- This tube guides one sliding stabilizer beam of a model crane. Two lie side by side, pointing opposite ways, and are joined along their length.
- Datum: middle of the tube's length and section.
- Sliding beam: 11 x 20 mm outside, 120 mm long, entering at x −75.5. It runs out 85 mm, leaving 35 mm inside.
- Load: the leg pushes up with 121 N, 93 mm outside the mouth when the beam is out.
- Fixing lugs hold the pair at x ±43.5.
- Inside, a cylinder anchor takes two M2 screws through the outer side at x 52.5 and 60.5, 4 mm below the middle. It carries 68 N along the tube.
- Below, a small eye plate has a tab 5 x 1 mm at x 57.5.
- The far end, at x 75.5, gets a cap with hoses through it.
- 200 a year, indoors, painted.

With the beam fully out, leverage sets the load. The mouth takes 121 x 128 / 35 = 443 N. The lug is 32 mm further in, so the tube bends there with 14.2 N m.

I fold the tube from 0.8 mm brass sheet to 13 x 22 mm outside. With its rounded corners its section modulus is about 298 mm³, so one tube alone sees about 48 MPa. Inside it measures 11.4 x 20.4 mm, which leaves the beam 0.2 mm on each side.

The blank is laser-cut with its holes, folded over a mandrel and closed along the side that lies against the other tube. That hides the seam. Brass also solders well to the second tube, the lugs and the cap.

Two 2.2 mm holes in one side pass the anchor's M2 screws. A slot of 5.1 x 1.1 mm in the floor locates the eye's tab with room for solder. The tube is 151 mm long, from mouth to cap.

The part in FreeCAD (millimetres):

```python
"""Beam tube."""

import FreeCAD as App
import Part
from FreeCAD import Vector

CLEAR = {1.6: 1.8, 2: 2.2, 2.5: 2.7, 3: 3.4}
SEAM = 0.1
BEAM_L = 151
BEAM_W = 13
BEAM_H = 22
BEAM_WALL = 0.8
BEAM_EYE, BEAM_EYE_X, BEAM_EYE_TAB = (9, 4.5, 1), 57.5, 5
BEAM_RAM_Z = -4  # below the tube's middle
ANCHOR_SCREWS = (52.5, 60.5)


def rounded_bar(length, width, height, radius):
    """A bar along X, centred on the origin, its long edges rounded."""
    bar = Part.makeBox(length, width, height, Vector(-length / 2, -width / 2, -height / 2))
    long_edges = [e for e in bar.Edges if abs(e.tangentAt(e.FirstParameter).x) > 0.9]
    return bar.makeFillet(radius, long_edges)


def box_tube(length, width, height, wall):
    """A folded tube, its inside radius one wall."""
    outside = rounded_bar(length, width, height, 2 * wall)
    inside = rounded_bar(length, width - 2 * wall, height - 2 * wall, wall)
    return outside.cut(inside)


tube = box_tube(BEAM_L, BEAM_W, BEAM_H, BEAM_WALL)

for x in ANCHOR_SCREWS:
    tube = tube.cut(
        Part.makeCylinder(
            CLEAR[2] / 2,
            3 * BEAM_WALL,
            Vector(x, -BEAM_W / 2 - BEAM_WALL, BEAM_RAM_Z),
            Vector(0, 1, 0),
        )
    )

eye_length, eye_width, eye_depth = BEAM_EYE_TAB + SEAM, BEAM_EYE[2] + SEAM, 4 * BEAM_WALL
tube = tube.cut(
    Part.makeBox(
        eye_length,
        eye_width,
        eye_depth,
        Vector(BEAM_EYE_X - eye_length / 2, -eye_width / 2, -BEAM_H / 2 - eye_depth / 2),
    )
)

result = tube
Part.show(result)
```
